This plate closes the back of a leg drive, holds the rotor's rear bearing and cools the driver board. Datum: the motor housing's rim, z outward.

- Housing: 96 outside, 85.04 bore, four M2.5 threads on a 90.5 circle, the first at 10 degrees.
- Bearing 12 x 18 x 4, from z = -5 to -1. The rotor's face turns at -5.5; the windings end at -3.
- An encoder disc, 22 across, spins from z = 0 to 0.8.
- Board: 80 across, underside at 2.3 on a 0.5 thermal pad, five M2.5 screws on a 72 circle from 0 degrees. It sheds 6 W.
- Connector pins below the board: (20.4 and 27.6, ±7) and (17.3 and 30.8, ±13).
- Three 3 mm motor leads on a 71 circle at 108, 180 and 252 degrees; a sensor lead at (20, 29).

120 a year, in dry air up to 40 °C.

It is a bearing seat and a heat sink in one, so I choose 6061, which conducts well, turned from bar and drilled in a jig.

The disc is 2.8 thick. One millimetre of that enters the housing's bore and centres the bearing; the other 1.8 rests on the rim and reaches the thermal pad. A 33 mm hub goes 4 mm further in, round the bearing, and keeps 0.5 from the rotor. A 0.7 lip behind the bearing stops it.

On the board's side a recess of 28 clears the spinning encoder disc by 3 mm all round. The rest stays flat, to take the 6 W from the pad.

The motor leads come up straight over the windings through 6.5 holes, so the plate stands between them and the rotor. Pins get 5.5 and 4.5 holes, since the power pins are live and the plate is metal. The board's screws have threads right through.

CAD program (FreeCAD, mm):

```python
"""Ankle end plate. Here z = 0 is the drive's output face, so the motor housing's rim, the brief's datum, lies at z = 43. Carries the rotor's rear bearing, and is the driver's heat sink. The motor's leads pass it straight over the windings, so that it stands between them and the rotor."""

import math
import FreeCAD as App
import Part
from FreeCAD import Vector


def sin(degrees):
    return math.sin(math.radians(degrees))


def cos(degrees):
    return math.cos(math.radians(degrees))


def polar(radius, degrees):
    return radius * cos(degrees), radius * sin(degrees)


SLIP = 0.02  # play of a bearing's outer ring, a gear's pilot and a dowel's free end
CLEAR = {2: 2.2, 2.5: 2.7, 3: 3.4, 4: 4.3, 5: 5.5, 6: 6.6, 8: 9}  # ISO 273 holes


class Bolts:
    """A bolt circle."""
    def __init__(self, thread, pcd, count, start=0):
        self.thread = thread
        self.angles = [start + 360 * k / count for k in range(count)]
        self.spots = [polar(pcd / 2, a) for a in self.angles]


PHASE_PADS = Bolts(0, 71, 5, 108)  # on a leg driver: the first three of the places between its screws
driver_bolts = Bolts(2.5, 72, 5)
inlet = (24, 22, 4.2)  # the bus comes in here, over the board's top
leads = PHASE_PADS.spots[:3]  # where the motor's leads come up
lead_hole = 6.5
XT60_PINS = [(inlet[0] + x, y) for x in (-3.6, 3.6) for y in (-7, 7)]
XT60_LEGS = [(inlet[0] + x, y) for x in (-6.75, 6.75) for y in (-13, 13)]
THERMISTOR = (20, 29)  # where its lead comes up to a leg driver

LIP = 0.7  # behind a rotor's rear bearing
RETAINER_Z = 0.5
END_PLATE = 2.8
ENCODER_ROOM = 28

# Ankle
od = 96
bearing_width = 8
motor_od = 85
motor_stack = 13
motor_length = 24  # over the end windings
rotor_bearing_od = 18
rotor_bearing_width = 4

bearing_end = RETAINER_Z + 2 + bearing_width
flange_end = bearing_end + 1.5
web_end = flange_end + 3
coil_z = web_end + 1
stack_z = coil_z + (motor_length - motor_stack) / 2
rotor_end = stack_z + motor_stack + 2
wall_z = rotor_end + 1.5 + rotor_bearing_width
end_bolts = Bolts(2.5, (od + motor_od) / 2, 4, 10)


def holes(d, a, b, spots):
    return [Part.makeCylinder(d / 2, b - a, Vector(x, y, a)) for x, y in spots]


def turned(*corners):
    """Revolves a section of (diameter, z) or (diameter, z, chamfer) about Z."""
    points = [Vector(c[0] / 2, 0, c[1]) for c in corners]
    section = []
    for k, (c, p) in enumerate(zip(corners, points)):
        if len(c) > 2:
            for q in (points[k - 1], points[(k + 1) % len(points)]):
                section.append(p + (q - p).normalize() * c[2])
        else:
            section.append(p)
    face = Part.Face(Part.makePolygon(section + section[:1]))
    return face.revolve(Vector(0, 0, 0), Vector(0, 0, 1), 360)


def pin_ways(a, b):
    """For the pins that stand out under a leg driver."""
    return (holes(5.5, a, b, XT60_PINS)
            + holes(4.5, a, b, XT60_LEGS)
            + holes(lead_hole, a, b, leads))


race = rotor_bearing_od + SLIP
front = wall_z - rotor_bearing_width
lip = wall_z + LIP
back = wall_z + END_PLATE

plate = turned((race, front, 0.3), (ENCODER_ROOM + 5, front, 2.5), (ENCODER_ROOM + 5, wall_z), (motor_od, wall_z, 0.3), (motor_od, wall_z + 1),
               (od, wall_z + 1), (od, back, 0.3), (ENCODER_ROOM, back), (ENCODER_ROOM, lip), (race - 1.5, lip), (race - 1.5, wall_z), (race, wall_z))
plate = plate.cut(holes(CLEAR[end_bolts.thread], wall_z, back, end_bolts.spots)
                  + holes(driver_bolts.thread, wall_z, back, driver_bolts.spots)
                  + pin_ways(wall_z, back)
                  + holes(4.5, wall_z, back, [THERMISTOR]))

result = plate
Part.show(result)
```
